A stone saw's table tips about two hinges, and each hinge pin is held by a pair of these lugs on the frame, 240 a year in all. Measured from the pin's axis, the vertical steel plate that carries the lug lies 50 mm behind and reaches 40 mm above; the flat table's underside is 50 mm above. The pin is 39.7 mm in diameter, and an M6 screw through its head, 30 mm above the axis, must find a thread in the lug to stop it turning. In normal lifting each lug takes about 8 kN, and 31 kN if a ram stalls at full pressure, both mainly toward the plate; with the table upright it takes about 5.5 kN downward. Both hinges must line up across 1.23 m, in saw water.

The largest load presses the pin toward the plate, so the lug then works mostly in compression and needs no exotic steel. It is plasma-cut from 20 mm S235 and welded on. At 31 kN the pin bears with 31,000 / (40 x 20) = 39 N/mm², which mild steel carries easily.

The nose has a radius of 42 mm round the axis. That leaves 22 mm of metal round the 40 mm bore and 8 mm of air under the table. Toward the plate the outline widens to 102 mm, from 70 below the axis to 32 above, for a long weld that stays on the plate.

Lining up two hinges by machining the whole frame would be dear. Instead the lugs are bored first and welded while a line bar lies through both hinges, and the 0.3 mm of play round the pin absorbs what is left. The keeper thread sits 30 mm above the axis, with 7 mm of metal to the bore.

The part in OpenSCAD (millimetres):

```openscad
// Hinge lug.

$fn = 192;

LEG_Y = 100;
BASE = 180;
HINGE_Y = -50;
PIN = 40;
LUG_T = 20;
LUG_R = 42;
HINGE_PLATE_T = 10;
PIN_KEEPER = 30;
KEEPER_D = 6;

// A plate through the points that closes round the origin with radius r.
module lug(points, r) {
    hull() {
        polygon(concat([[0, 0]], points));
        circle(r);
    }
}

module pin_lug(points, radius, thickness, hole) {
    rotate([90, 0, 90])
        linear_extrude(thickness, center = true)
            difference() {
                lug(points, radius);
                circle(d = hole);
                translate([0, PIN_KEEPER]) circle(d = KEEPER_D);
            }
}

back = LEG_Y - BASE / 2 - HINGE_PLATE_T - HINGE_Y;

pin_lug([[back, -70], [back, 32]], LUG_R, LUG_T, PIN);
```
